- Turns the cam of a drum brake when a spring-loaded rod pushes down on it.
- Datum: the cam's axis, x to the side, y up, brake released.
- Cam end: 9 mm square, 6 mm long, one side at 114° to x, then an M6 stud with a flange nut.
- Rod: pivots on an M6 screw at (61.1, -18.4); it pushes with up to 154 N, 59 mm from the cam's axis, in a plane about 15 mm beyond the end of the square.
- Travel at the rod: 5.9 mm down, and 4 mm more as the linings wear. The rod can also be screwed out by up to 8 mm to take up play and wear, and the lever then stands that much lower: 17.9 mm down at most.
- Hand release: an M6 screw at x = 57.1 rises to y = -30.4 and must hold the rod's pivot in its released place.
- A fixed round arm of 22 mm radius lies in the same plane, about (17.1, -38.4). Never touch it.
- Outdoors, wet. 200 a year.

Cam and rod can be joined by a flat piece, so a laser-cut plate of S355 does it, tumbled and zinc-plated. At 6.35 mm it stands 0.3 mm above the cam's square, so the nut clamps the lever and doesn't land on the end of the square. The same thickness gives the pivot screw a full M6 thread.

A straight bar, 14 mm wide, would pass the fixed arm with 2.8 mm to spare when released. Near the arm it drops about 2.9 mm as the brake sets, and more with wear, so it would strike. I bend the outline over the top, through an elbow at (36, 4). At its lowest, 17.9 mm down at the rod, the lever's heel still passes the arm by 2 mm.

The square hole is 9.3 mm, in a 24 mm boss. Below the rod's pivot a heel reaches down 12 mm to meet the release screw.

The weakest place is the bar beside the boss: 154 N × 47 mm on 6.35 × 14²/6 = 207 mm³ gives 35 MPa. The rod pushes 18 mm beside the plate's middle, and that twist adds about 20 MPa of shear.

The part in build123d (millimetres):

```python
"""Brake lever, with the brake released. The origin is on the cam's axis, in the middle of the plate's thickness.

The places of cam, elbow and eye are entered from the centre of the fixed round arm."""

import math
from build123d import *

CAM_R = 42
CAM_ANGLE = 114
CAM_D = 12
CAM_FLATS = 9
LEVER_T = 6.35
LEVER_ELBOW = (19, 42)
LEVER_EYE = (44, 20)
LEVER_HEEL = 12


def polar(radius, angle):
    return radius * math.cos(math.radians(angle)), radius * math.sin(math.radians(angle))


CAM_AT = polar(CAM_R, CAM_ANGLE)

elbow, eye = [(x - CAM_AT[0], y - CAM_AT[1]) for x, y in (LEVER_ELBOW, LEVER_EYE)]
with BuildPart() as lever:
    with BuildSketch() as outline:
        for a, b in (((0, 0), elbow), (elbow, eye)):
            with Locations(Location(((a[0] + b[0]) / 2, (a[1] + b[1]) / 2), math.degrees(math.atan2(b[1] - a[1], b[0] - a[0])))):
                SlotCenterToCenter(math.dist(a, b), 14)
        Circle(CAM_D)
        with Locations(eye):
            with Locations((0, -LEVER_HEEL)):  # the eye, with a heel that the release screw lifts
                RectangleRounded(18, LEVER_HEEL + 9, 4, align=(Align.CENTER, Align.MIN))
            Circle(6 / 2, mode=Mode.SUBTRACT)
    extrude(amount=LEVER_T / 2, both=True)
    with BuildSketch():
        RectangleRounded(CAM_FLATS + 0.3, CAM_FLATS + 0.3, 0.5, rotation=CAM_ANGLE)
    extrude(amount=LEVER_T, both=True, mode=Mode.SUBTRACT)

result = lever.part
```
